Needed at 50,000 a year, this link carries a clutch pedal's push of up to 1,140 N into a hydraulic piston and swings 2.5° each way as it goes. The piston offers a 14.25 mm socket ending in a 118° cone, and a 2 mm plate with an 11.4 mm hole must keep the link from pulling out. At the other end a yoke, adjustable 5 mm each way, has its front face 94.4 mm behind the socket's centre of swing; it needs 9 mm of M8 thread behind that face and a 6.8 mm lock nut ahead of it.

Swinging under load asks for a ball, and adjustment for a thread. Both can be formed on one piece of wire, so the rod is cold headed from C10C steel, the thread rolled, and the whole zinc plated.

The 14 mm ball turns freely in the 14.25 mm socket and cannot pass the 11.4 mm hole. It takes about 28 mm of 8 mm wire, 3.5 diameters, too much to upset in one blow. The first blow gathers a cone and the second closes the ball. A 0.8 mm fillet joins ball and shank.

The rod reaches 110 mm from the ball's centre. With the yoke set 5 mm out, its thread ends at 108.4 mm and is still filled. The last 35 mm is threaded, which also covers the lock nut with the yoke set 5 mm in. Stress in the thread's core is 1,140 / 32.8 = 35 MPa.

CAD program (CadQuery, mm):

```python
"""Pushrod."""

import cadquery as cq

M8 = 8
BALL_D = 14
ROD_L = 110


rod = (
    cq.Workplane("XZ")
    .polyline([(0, 0), (M8 / 2, 0), (M8 / 2, 0.8 - ROD_L), (M8 / 2 - 0.8, -ROD_L), (0, -ROD_L)])
    .close()
    .revolve(360, (0, 0, 0), (0, 1, 0))
    .union(cq.Workplane("XY").sphere(BALL_D / 2))
)

# the neck, where the rod enters the ball
rod = rod.edges(cq.selectors.NearestToPointSelector((0, 0, -BALL_D / 2))).fillet(0.8)

result = rod
```
